Topmost rear panel of a delivery robot's column, between the top tray and the head. Heights are from the floor; depths are from the flat back of the panel below.

- The panel below ends at 945 mm. It is 386 mm wide with 40 mm corners, and its tongue, 248 mm wide, rises 6 mm, just inside the wall.
- The front shell's edge runs 38 mm ahead up to 977 mm, then curves aft to 22 mm behind at 1,110 mm. Above 1,065 mm the shell is open behind the head, up to 288 mm wide.
- The head's flat back leans aft at 45 degrees, and is 11 mm behind at 1,110 mm.
- Uprights 15 mm ahead take screws from the front at x = ±145, at 980 and 1,012 mm.
- Tray arms, 32 x 26 mm, pass at x = ±145, centred on 945 mm.
- At 1,000 mm: a sensor board 11 mm ahead, with holes at x = ±95 and sensors that look out through 170 x 14 mm, a window of 274 x 23 x 1.5 mm, and driver access to the shell's screws at x = ±110.
- Spills, daily wiping; 2,000 a year.

The front shell's curved edge sets the form: the panel starts as a flat back and swells aft into shoulders that meet it. A double curve with bosses behind it calls for injection moulding, in ABS with a 3 mm wall.

It keeps 0.4 mm to the front shell, measured fore and aft; square to the seam, that is 0.3 mm where the shoulders lean most. In the middle it runs on into the shell's opening, up to the head's back, so that no wide gap is left to look or spill into. Its lower edge stands outside the tongue of the panel below, and liquid runs off over the joint there. Beyond the tongue's ends the joint is open by 0.4 mm, and round the tray arms by 1 mm, so some of a spill can get in at the sides. Water poured down the back of the first robot must show whether any reaches the sensor boards.

Four bosses take 3.5 mm tapping screws through the uprights, out of sight. Half-notches clear the tray arms by 1 mm. The window's recess is 275 x 24 mm and 1.5 mm deep. Under its ends lie two 12 mm holes, through which a driver reaches the front shell's screws; the window covers them afterwards.

The model, in FreeCAD:

```python
"""Upper panel. z is the height from the floor; y points aft, and the flat back, from which the brief gives depths, lies at y = -165."""

import math

import FreeCAD as App
import Part
from FreeCAD import Vector

UP, FORE, AFT = Vector(0, 0, 1), Vector(0, -1, 0), Vector(0, 1, 0)
SIDES = (1, -1)  # the robot's left (+x), then its right
PILOT = 0.8  # of a tapping screw's diameter
WALL = 3
GAP = 0.4  # between two shells
PANE = 1.5  # the window, and the rebate that it lies in
DRAFT = 1
SEAM_Y = -203
SHOULDER_SEAM = [(-203, 977), (-196, 1020), (-179, 1055), (-163.5, 1075), (-149, 1095), (-142.5, 1110), (-141, 1125)]
BACK_HALF, BACK_Y, BACK_R = 193, -165, 40
BACK_TOP = [(193, -165, 1016), (194.5, -160, 1040), (194.5, -148, 1060), (193.5, -133, 1078), (190, -126, 1090),
            (182, -126, 1100), (168, -132, 1108), (158, -141, 1112), (152, -150, 1113.5)]  # half width, y, z
SHELL_SCREW_X = 110
COLLAR = [(130, -215), (143, -186), (144, -120)]  # the front shell is open behind the head: half width, y
COLLAR_Z, VISOR_Y = 1065, -162  # the upper panel reaches into that opening
SENSOR_Z, SENSOR_SIZE, SENSOR_R = 1000, (275, 24), 3
SENSOR_OPENING = (170, 14)
SENSOR_SCREW_X = 95
SENSOR_BOSS = 8
PANEL_SCREW_Z = (980, 1012)
TRAY_Z = 970
TRAY_FLOOR = 12
LUG_W = 32
LUG_DEEP = 38
HEAD_TILT = 35
HEAD = App.Placement(Vector(0, -213, 1167), App.Rotation(Vector(1, 0, 0), 90 - HEAD_TILT))
HEAD_FULL, HEAD_DEEP, HEAD_WEDGE = 3.6, 62, 0.176  # in the head's own frame, the seam between its two shells lies at z = -HEAD_DEEP - HEAD_WEDGE * y
DOME = [(0, 155.5, -114, 154), (7, 154, -107, 152.5), (13, 150, -99, 148), (17.5, 143.5, -91, 142), (20, 135, -83, 134), (21, 126, -75, 125)]
POST_X = 145
UPRIGHT_Y = (-214, -180)


def cone(at, way, d, length, draft=DRAFT):
    """A boss or core pin: d across at its tip, growing along way."""
    return Part.makeCone(d / 2, d / 2 + length * math.tan(math.radians(draft)), length, at, way)


def pilot(at, screw, depth):
    """A cored hole for a tapping screw, aft from a point."""
    tip = PILOT * screw - depth * math.tan(math.radians(DRAFT / 2))
    return cone(at + AFT * depth, FORE, tip, depth, DRAFT / 2)


def pocket(x, z, size, r, depth, reach=12):
    """What a rebate or opening takes out of the back wall: from depth under its face, outward."""
    width, height = size
    box = Part.makeBox(width, reach, height, Vector(x - width / 2, BACK_Y - depth, z - height / 2))
    return box.makeFillet(r, [e for e in box.Edges if e.BoundBox.YLength > reach / 2])


def half_outline(half, deep, full, y=0, z=0, slope=0, steps=20):
    """Half of a squarish oval about (0, y): full 2 is an ellipse, 7 nearly a rectangle."""
    turns = [math.pi * k / steps for k in range(steps + 1)]
    radii = [(abs(math.cos(t)) ** full + abs(math.sin(t)) ** full) ** (-1 / full) for t in turns]
    flat = [(half * r * math.cos(t), y + deep * r * math.sin(t)) for t, r in zip(turns, radii)]
    way = Vector(0, 1, slope) * (deep * math.pi / steps)
    curve = Part.BSplineCurve()
    curve.interpolate(Points=[Vector(u, v, z + slope * v) for u, v in flat], Parameters=[float(k) for k in range(steps + 1)],
                      InitialTangent=way, FinalTangent=way * -1)
    return curve.toShape()


def head_section(z, slope, half, low, high):
    deep, y = (high - low) / 2, (low + high) / 2
    return Part.Wire([half_outline(half, -deep, HEAD_FULL, y, z, slope), half_outline(half, deep, HEAD_FULL, y, z, slope)])


def ahead_of_seam():
    """All that lies in front of the seam between the front shell and what closes it."""
    x = -320
    points = [Vector(x, y + GAP, z) for y, z in SHOULDER_SEAM]
    top = Part.BSplineCurve()
    top.interpolate(Points=points, InitialTangent=UP, FinalTangent=UP)
    rest = Part.makePolygon([points[-1], Vector(x, points[-1].y, 1250), Vector(x, -400, 1250), Vector(x, -400, 900),
                             Vector(x, SEAM_Y + GAP, 900), points[0]])
    return Part.Face(Part.Wire([top.toShape()] + rest.Edges)).extrude(Vector(640, 0, 0))


def head_room():
    """What the head takes out of the shoulders."""
    rows = [(-8, DOME[0][1] + 1, DOME[0][2] - 8, DOME[0][3])] + DOME[1:]
    sections = [head_section(-HEAD_DEEP - 1 - t, -HEAD_WEDGE, half + 0.5, low - 0.3, high + 0.5) for t, half, low, high in rows]
    room = Part.makeLoft(sections, True, False, False, 8)
    room.Placement = HEAD
    return room


def collar():
    points = [Vector(s * (x - GAP), y, COLLAR_Z) for s in SIDES for x, y in COLLAR[::s]]
    return Part.Face(Part.makePolygon(points + points[:1])).extrude(UP * 80)


def visor():
    """Where the upper panel reaches on past its seam, up to the head's back."""
    behind = Part.makeBox(400, 100, 200, Vector(-200, VISOR_Y, 1000))
    return collar().common(behind).cut(head_room())


def back_section(half, y, z, r):
    k = r * (1 - math.sqrt(0.5))
    return Part.Wire([
        Part.makeLine(Vector(r - half, y, z), Vector(half - r, y, z)),
        Part.Arc(Vector(half - r, y, z), Vector(half - k, y - k, z), Vector(half, y - r, z)).toShape(),
        Part.makeLine(Vector(half, y - r, z), Vector(-half, y - r, z)),
        Part.Arc(Vector(-half, y - r, z), Vector(k - half, y - k, z), Vector(r - half, y, z)).toShape(),
    ])


def back_loft(inset):
    rows = [Vector(*row) for row in BACK_TOP]
    curve = Part.BSplineCurve()
    curve.interpolate(Points=rows, InitialTangent=UP, FinalTangent=rows[-1] - rows[-2])
    path = curve.toShape()
    length = curve.length()
    sections = []
    for k in range(17):
        u = curve.parameterAtDistance(length * k / 16, curve.FirstParameter)
        at, along = path.valueAt(u), path.tangentAt(u)
        inward = Vector(0, -along.z, along.y).normalize() * inset
        sections.append(back_section(at.x - inset, at.y + inward.y, at.z + inward.z, BACK_R - inset))
    return Part.makeLoft(sections, True, False, False, 8)


PANEL_SEAM = TRAY_Z - (TRAY_FLOOR + LUG_DEEP) / 2  # behind the tray
PANEL_SPAN = (PANEL_SEAM + GAP / 2, BACK_TOP[0][2])


def panel_body(inset=0):
    """All that the panel encloses, inset from its outside; an inset body runs on past the open end."""
    low, high = PANEL_SPAN
    low -= 20 * inset
    section = back_section(BACK_HALF - inset, BACK_Y - inset, low, BACK_R - inset)
    body = Part.Face(section).extrude(UP * (high - low))
    return body.fuse(back_loft(inset)).removeSplitter()


bosses = [(Vector(s * POST_X, UPRIGHT_Y[1], z), 3.5) for s in SIDES for z in PANEL_SCREW_Z]
bosses += [(Vector(s * SENSOR_SCREW_X, BACK_Y - WALL - SENSOR_BOSS, SENSOR_Z), 2.9) for s in SIDES]

panel = panel_body().cut(panel_body(WALL))
panel = panel.cut(ahead_of_seam().cut(visor()))
for at, screw in bosses:
    length = BACK_Y - WALL - at.y
    panel = panel.fuse(cone(at, AFT, 2.1 * screw, length + 0.5))
    panel = panel.cut(pilot(at, screw, length + 0.5))
panel = panel.cut(pocket(0, SENSOR_Z, SENSOR_SIZE, SENSOR_R, PANE))
panel = panel.cut(pocket(0, SENSOR_Z, SENSOR_OPENING, 3, WALL + 1))
for s in SIDES:
    # a driver reaches the front shell's screws here
    panel = panel.cut(Part.makeCylinder(6, WALL, Vector(s * SHELL_SCREW_X, BACK_Y, SENSOR_Z), FORE))
    panel = panel.cut(pocket(s * POST_X, PANEL_SEAM, (LUG_W + 2, LUG_DEEP - TRAY_FLOOR + 2), 1, WALL + 2))

result = panel.removeSplitter()
Part.show(result)
```
